The last link of a toy centipede stands on this part, and its end latches into the mouth when the toy is curled up. Datum: the link's upright pivot axis, at floor level. A 3 x 18 mm steel pin stands there with its foot 7 mm up, and the chain pulls on it 23.5 mm up. A roller, 18 mm across and 14 mm wide, turns on a 2 x 22 mm axle 13.6 mm behind and 9 mm up. Two screws from below stand 7.2 mm behind, 13.2 mm to each side. They hold the core, a hood over the roller whose 2 mm ears lie 9 mm up and cap the axle, and the cover, whose 4.2 mm bosses stand on these ears and whose rim closes on this part 15 mm up. Two soft legs need notches 4.4 mm wide, 12.6 mm behind. The latch is a hook 6 mm wide, which takes a 3 mm round bar 42.4 mm behind and 8.5 mm up. When latched, it pulls the bar back and up, at 46 degrees to the link. Abuse pull is 70 N, on pin or bar. Indoor use; 200,000 a year.

One moulded ABS tub does all of this, with 1.4 mm walls and an opening for the roller. Whether it bears the abuse pull on the latch hangs on the bar, which has yet to pass a pull test. The axle drops into half bores that are open above.

The pull tries to lever the pin over: 70 x (23.5 - 16.3) = 504 N mm at the top of its socket. The pin sits 9.3 mm deep, and 1.1 mm ribs box the socket in and run back to the axle's seats, which spreads the moment into the floor.

The latch bar is part of the tub, between two arms 14 mm apart, so the 6 mm hook has room at each side. The parting line steps to the middle of this loop, and the bar needs no slide. The mould's upper half forms the tub's wall above this line, from arm to arm. Leaning outward by 0.75 degrees like the rest, these 6.5 mm of wall would catch by 0.09 mm, so they lean inward by 0.75 degrees instead, and stand up to 0.2 mm proud of the wall below.

The bar is a weak spot. With built-in ends, 70 N on the hook's width gives about 115 N mm, or 43 MPa, near the limit of ABS. It has to pass a pull test.

The arms, 2.6 mm wide between the bar and the tub, would be weaker still if they stayed 3.4 mm high, as they are beside the bar. At 46 degrees, 50 of the 70 N bends them upward: 25 N each x 11.3 mm to the tub = 283 N mm, or 56 MPa, which is beyond ABS. So they deepen to 6 mm at the tub, where their draft leaves them 2.5 mm wide at top and bottom, and this brings the stress down to 19 MPa. Behind each, inside the wall, a 1.1 mm rib stands on the floor and runs on under the hood to the axle's seat, where the socket's ribs end too.

CAD program (CadQuery, mm):

```python
"""Tail base."""

import math
import cadquery as cq

WALL, DRAFT, SHUT_OFF = 1.4, 0.75, 3  # a window's edge leans by the larger angle where the mould's halves shut on each other along it
SLOPE, LEAN = math.tan(math.radians(DRAFT)), math.tan(math.radians(SHUT_OFF))
CORNER = WALL / 2  # the radius inside, where two walls meet
SCREW_WAY = 2.3
SCREW_WELL = 4.2
BOSS = 4.2
WELL_BOSS = 6.4
WELL_FLOOR = 1.2
PIN_SEAT = 2.1
REGISTER, LEAD_IN = 1.2, 0.4  # each cover's bosses enter their mates so far
BRACE = 1.1  # the ribs that lead a pull on the chain into the bases' floors
BELLY, SEAM, FLANK = 3, 15, 19.5
LINK_FRONT = [(4.7, 1.2), (2.8, 6.5), (1.5, 11.5), (-0.8, 16.8), (-3, FLANK)]
LINK_REAR = [(-21, FLANK), (-28, 11.5), (-31.5, 6.5)]
LINK_END = LINK_REAR[-1][0]
LINK_SCREW = (-12, 13.2)
ROLLER_X, ROLLER_D, ROLLER_W, AXLE_LENGTH = -13.6, 18, 14, 22
DECK, EAR = ROLLER_D / 2, 2
YAW_PIN = 3
YAW_PIN_FOOT = 7
SOCKET_TOP = 16.3
KNUCKLE_W = 6
YAW_BRACE_X, YAW_BRACE_TOP, AXLE_SEAT_Y = -3.3, 13.5, ROLLER_W / 2 + 0.9  # the ribs round the yaw socket, and the faces beside the roller
LOOP_X, LOOP_Z, LOOP_BAR, HORN_IN, HORN_OUT, HORN_X = -42.4, 8.5, 3, 7, 10.3, -45.6
ARM_DEPTH = 6  # of the latch bar's arms at the tub, where a pull on the latch bends them most
LEG_Z = 12
LEG_NECK = 4.4
TAIL_LEGS = (-12.6,)
TAIL_SCREW = (-7.2, LINK_SCREW[1])


def both(body):
    """The solid and its mirror image."""
    return body.mirror("XZ", union=True)


def sides(points):
    """The left half of an outline, and its right half."""
    return [*points, *((x, -y) for x, y in reversed(points))]


def inset(outline, by):
    corners = [cq.Vector(p) for p in outline]
    edges = list(zip(corners, corners[1:] + corners[:1]))
    turn = math.copysign(1, sum(a.cross(b).z for a, b in edges))
    inward = [cq.Vector(0, 0, turn).cross(b - a).normalized() for a, b in edges]
    moved = [p + (m + n) * (by / (1 + m.dot(n))) for p, m, n in zip(corners, inward[-1:] + inward, inward)]
    return [(p.x, p.y) for p in moved]


def tiers(outline, *levels):
    """A solid through the outline, drawn in by so much at each (z, by)."""
    wires = [cq.Wire.makePolygon([(x, y, z) for x, y in inset(outline, by)], close=True) for z, by in levels]
    return cq.Workplane(obj=cq.Solid.makeLoft(wires, True))


def rib(x0, x1, y0, y1, root, tip, slope=SLOPE):
    """A drafted prism that has the rectangle at its tip."""
    return tiers([(x0, y0), (x1, y0), (x1, y1), (x0, y1)], (root, -abs(tip - root) * slope), (tip, 0))


def post(x, y, d, root, tip):
    """A drafted boss or core pin, d across at its tip."""
    height = abs(tip - root)
    return cq.Workplane(obj=cq.Solid.makeCone(d / 2 + height * SLOPE, d / 2, height, cq.Vector(x, y, root), cq.Vector(0, 0, tip - root)))


def cross_rod(x, z, length, d):
    return cq.Workplane("XZ", origin=(x, 0, z)).circle(d / 2).extrude(length / 2, both=True)


def across(profile, y0, y1):
    """A side profile of (x, z), drawn across from y0 to y1."""
    return cq.Workplane("XZ", origin=(0, y0, 0)).polyline(profile).close().extrude(y0 - y1)


def spun(profile):
    """A solid about z through (r, z)."""
    points = [(0, profile[0][1]), *profile, (0, profile[-1][1])]
    return cq.Workplane("XZ").polyline(points).close().revolve(360, (0, 0, 0), (0, 1, 0))


def screw_well(x, y, belly, top):
    """The well for a screw's head and the hole for its shank, in a boss that ends at top."""
    shank = cq.Workplane("XY", origin=(x, y, belly)).circle(SCREW_WAY / 2).extrude(top + 0.1 - belly)
    return post(x, y, SCREW_WELL, belly - 1, top - WELL_FLOOR).union(shank)


def register(x, y, floor, top):
    """A counterbore with a lead-in, which locates a cover's boss."""
    r = BOSS / 2 + 0.08
    profile = [(r, floor), (r + (top - floor) * SLOPE, top - LEAD_IN), (r + LEAD_IN, top), (r + LEAD_IN, top + 0.1)]
    return spun(profile).translate((x, y, 0))


def seat(x, z, length, d):
    """A half bore for a cross shaft, which flares toward its mouth."""
    low, high = d / 2 - 0.25, d / 2 + 0.3
    flare = [(x + low, z - 0.55), (x + high, z), (x - high, z), (x - low, z - 0.55)]
    return cross_rod(x, z, length, d).union(across(flare, -length / 2, length / 2))


def tub(outline):
    """The outer shell, with its floor's edges and its corners rounded inside."""
    inside = tiers(outline, (SEAM, WALL), (BELLY + WALL, WALL + 11 * SLOPE)).edges("not >Z").fillet(CORNER)
    return tiers(outline, (SEAM, 0), (BELLY + 0.9, 11 * SLOPE), (BELLY, 0.8)).cut(inside)


def leg_notch(x):
    return rib(x - LEG_NECK / 2, x + LEG_NECK / 2, FLANK - 2.2, FLANK + 1, SEAM + 1, LEG_Z - 1.8, LEAN)


def roller_bay(body, legs, screw):
    """The roller's opening and axle seats, the screws' wells with a half collar for the core and the cover, and the notches for the legs"""
    (x, y), inner, top = screw, AXLE_SEAT_Y, DECK + EAR + REGISTER
    body = (
        body.union(both(post(x, y, WELL_BOSS, BELLY + 1, top)))
        .cut(both(register(x, y, DECK, top)))
        .cut(both(rib(x - 4, x + 4, y - 4, y - 0.2, top + 1, DECK)))
        .union(both(rib(ROLLER_X - 2.2, ROLLER_X + 2.2, inner, 12.2, BELLY + 1, DECK)))
        .cut(rib(ROLLER_X - 8.3, ROLLER_X + 8.3, -inner + 0.3, inner - 0.3, BELLY + WALL + 0.5, BELLY - 1))
        .cut(seat(ROLLER_X, DECK, AXLE_LENGTH + 0.3, PIN_SEAT))
        .cut(both(screw_well(x, y, BELLY, DECK)))
    )
    for leg in legs:
        body = body.cut(both(leg_notch(leg)))
    return body


def yaw_socket(body):
    """The socket for the steel yaw pin, cored from below, webbed to the nose, and boxed in by ribs that run back to the axle's seats"""
    r, back, top = YAW_PIN / 2 + 0.03, ROLLER_X + 1.6, YAW_BRACE_TOP
    inner = AXLE_SEAT_Y + (top - DECK) * SLOPE
    slope = across([(ROLLER_X, DECK), (back, DECK), (back + 5, top), (ROLLER_X, top)], 0, FLANK)
    return (
        body.union(post(0, 0, KNUCKLE_W, BELLY + 1, SOCKET_TOP))
        .union(rib(1, 3.4, -2.7, 2.7, BELLY + 1, SEAM))
        .union(both(rib(back, 1.4, inner, inner + BRACE, BELLY + 1, top).cut(slope)))
        .union(rib(YAW_BRACE_X, YAW_BRACE_X + BRACE, -inner - 0.5, inner + 0.5, BELLY + 1, top))
        .cut(spun([(r, YAW_PIN_FOOT), (r, SOCKET_TOP - LEAD_IN), (r + LEAD_IN, SOCKET_TOP)]))
        .cut(post(0, 0, YAW_PIN, BELLY - 1, YAW_PIN_FOOT - WALL))
    )


def loop_arm():
    """What deepens the left arm of the latch bar toward the tub, drafted both ways from the parting line"""
    rows = ((HORN_X + 3, 1.5), (LINK_END, ARM_DEPTH / 2), (LINK_END + 4, ARM_DEPTH / 2))
    profile = [(x, LOOP_Z + k * half) for k in (-1, 1) for x, half in rows[::-k]]
    return tiers(ARM_PLAN, *((LOOP_Z + z, 0.02 + abs(z) * SLOPE) for z in (-4, 0, 4))).intersect(across(profile, 0, FLANK))


def loop_brace():
    """The rib behind the left arm, which leads its pull into the floor and runs on under the hood to the axle's seat"""
    top, y = LOOP_Z + ARM_DEPTH / 2 + 0.5, HORN_IN + 1.1
    slope = across([(LINK_END + 4, top), (LINK_END + 6, DECK - 0.5), (ROLLER_X, DECK - 0.5), (ROLLER_X, top + 1), (LINK_END + 4, top + 1)], 0, FLANK)
    return rib(LINK_END + 2.6, ROLLER_X - 1.8, y, y + BRACE, BELLY + 1, top).cut(slope)


def loop_wall():
    """The rear wall above the loop's parting line, from arm to arm. The mould's upper half forms it, so it leans inward"""
    wires = []
    for z in (LOOP_Z + 0.1, SEAM):
        (x1, y1), (x0, y0) = inset(sides(LINK_FRONT + LINK_REAR), -0.05 - (SEAM - z) * SLOPE)[6:8]
        half = HORN_OUT + 0.3 + (z - LOOP_Z) * LEAN  # the mould's halves shut on each other at its ends
        x = x0 + (half - y0) * (x1 - x0) / (y1 - y0)
        outline = sides([(x0 + WALL / 2, y0), (x + WALL / 2, half), (x, half), (x0, y0)])
        wires.append(cq.Wire.makePolygon([(*p, z) for p in outline], close=True))
    return cq.Workplane(obj=cq.Solid.makeLoft(wires, True))


ARM_PLAN = [(HORN_X + 4, HORN_IN), (LINK_END + 1.2, HORN_IN), (LINK_END + 3, HORN_OUT - 0.7), (HORN_X + 4, HORN_OUT - 0.7)]

horn = (
    cq.Workplane("XY", origin=(HORN_X + 2.5, (HORN_IN + HORN_OUT) / 2, LOOP_Z))
    .box(5, HORN_OUT - HORN_IN, 2 * 1.7)
    .edges("|Z")
    .fillet(0.7)
)
arm = cq.Workplane("XY", origin=(0, 0, LOOP_Z)).polyline(ARM_PLAN).close().extrude(1.7, both=True)

part = (
    tub(sides(LINK_FRONT + LINK_REAR))
    .union(both(horn.union(arm)))
    .union(cross_rod(LOOP_X, LOOP_Z, 2 * HORN_IN + 1, LOOP_BAR))
    .union(loop_wall())
    .union(both(loop_arm()))
    .union(both(loop_brace()))
)
part = roller_bay(part, TAIL_LEGS, TAIL_SCREW)
part = yaw_socket(part)

result = part
```
